- Two of these hold a water manifold's carrier plate at a distance under a transformer.
- From the transformer's underside down to the carrier's top is 30 mm.
- An M8 screw runs up through the carrier and each post into the transformer, tightened to about 15 kN. The two screws are 70 mm apart, across the gun.
- Carrier, manifold and valves weigh about 8 kg, with their centre about 35 mm behind the line of the posts and about 73 mm below the transformer's underside. The gun is swung by a robot.
- The transformer's case is earthed, and the carrier may take its earth from it; no insulation is needed here.
- Water may drip on it.
- 300 a year.

Both posts stand on one line, so the manifold tries to tip about it: 8 kg at 35 mm is about 3 Nm at rest with the gun level. With its nose straight up or down the lever is 73 mm, which makes about 6 Nm at the transformer, and several times that when the robot swings. The posts' end faces must resist this, which makes their diameter the size that matters.

At 18 mm outside and 9 mm inside, with 0.5 mm chamfers, the faces stay fully closed up to about 2 × 15 kN × 2.86 mm = 86 Nm. The screw's 15 kN presses on 148 mm² with about 100 MPa, well inside what 6061-T6 takes.

Aluminium doesn't rust under a dripping fitting and needs no coating. The post is turned from bar, drilled and parted off. Both ends are faced to the same 30 mm, so that the carrier hangs level.

CAD program (FreeCAD, mm):

```python
"""Manifold post."""

import FreeCAD as App
import Part
from FreeCAD import Vector

CLEAR = {3: 3.4, 4: 4.5, 5: 5.5, 6: 6.6, 8: 9, 10: 11, 12: 13.5}
LEAD_IN = 0.5
POST_D = 18
POST_L = 30


def break_faces(part, size):
    """Chamfers all edges of the lowest and highest face."""
    box = part.BoundBox
    edges = [
        e for e in part.Edges
        if isinstance(e.Curve, Part.Circle)
        and (abs(e.CenterOfMass.z - box.ZMin) < 1e-3
             or abs(e.CenterOfMass.z - box.ZMax) < 1e-3)
    ]
    return part.makeChamfer(size, edges)


def sleeve(outside, bore, length, edge=LEAD_IN):
    part = Part.makeCylinder(outside / 2, length)
    part = part.cut(Part.makeCylinder(bore / 2, length))
    if edge:
        part = break_faces(part, edge)
    return part


def make_manifold_post():
    return sleeve(POST_D, CLEAR[8], POST_L)


result = make_manifold_post()
Part.show(result)
```
